- Closes the rear of a lathe's head column, which holds the motor and 400 V switchgear. 300 a year.
- Datum: x from the column's middle toward the bed, z up from the floor.
- Neighbours: foot plate at z 8; top sheet's underside at z 1180; side walls whose 45° corner flanges meet this part's inner face at x ±132.
- Supply inlet, five-pole, 16 A: body 50 mm in diameter at x -40, z 300, with four M4 screws on a 60 mm square. They reach 5 mm past its flange.
- Motor, 1.1 kW: axis at z 588, fins from x -81 to 75, fan cowl from there to x 145. It needs cooling air from the rear.
- Two hinge lugs at x -79 and 69, z 468, with their pivot 45 mm inside. Together they carry half of the 17 kg motor and cradle (83 N), and half of the belt's upward pull: 1.5 × 7.5 N m / 26 mm / 2 = 216 N.
- Dry workshop with fine dust.

This is a flat closing sheet with two jobs of its own: it lets in the supply and the motor's air. I cut it by laser from 3 mm S235, 264 × 1172 mm. The side walls bring the corner flanges, so it needs no bends.

The inlet gets a 52 mm hole, 1 mm clear all round its body. Its four M4 screws go into threads in the sheet itself. With 3 mm of thickness and 0.7 mm of pitch they hold by four turns, so no loose nuts are needed inside the column.

Six slots, 85 × 5 mm at 16 mm pitch, lie level with the motor's axis, beside its fins and cowl. They open about 25 cm² together.

The hinge lugs bend the sheet by 216 N × 45 mm = 10 N m at most. It is held along all four edges, so I add no stiffener.

The part in CadQuery (millimetres):

```python
"""Head back."""

import cadquery as cq

GA11 = 3.04
PL8 = 7.94
BED_Z = 835
CENTRE_HEIGHT = 220
AXIS_Z = BED_Z + CENTRE_HEIGHT
HEAD_W = 330
CORNER = 36
SHELL = GA11
HEAD_H = 1183
FOOT_T = PL8
VENT_W = 5
AIR_INLET_XS, AIR_INLET_ZS = (20, 100), range(-40, 41, 16)  # behind the motor
BELT_CENTRES = 467
MOTOR_Z = AXIS_Z - BELT_CENTRES
INLET_X, INLET_Z, INLET_SCREWS = -40, 300, [(x, z) for x in (-30, 30) for z in (-30, 30)]

width = 2 * (HEAD_W / 2 - CORNER + SHELL)
bottom, top = FOOT_T, HEAD_H - SHELL
vent_x = sum(AIR_INLET_XS) / 2
vent_length = AIR_INLET_XS[1] - AIR_INLET_XS[0] + VENT_W

# The XZ workplane faces -Y, so negative depths run into the plate
result = (
    cq.Workplane("XZ")
    .pushPoints([(0, (bottom + top) / 2)])
    .rect(width, top - bottom)
    .extrude(-SHELL)
    .pushPoints([(INLET_X, INLET_Z)])
    .circle(52 / 2)
    .cutBlind(-SHELL)
    .pushPoints([(INLET_X + x, INLET_Z + z) for x, z in INLET_SCREWS])
    .circle(4 / 2)
    .cutBlind(-SHELL)
    .pushPoints([(vent_x, MOTOR_Z + z) for z in AIR_INLET_ZS])
    .slot2D(vent_length, VENT_W)
    .cutBlind(-SHELL)
)
```
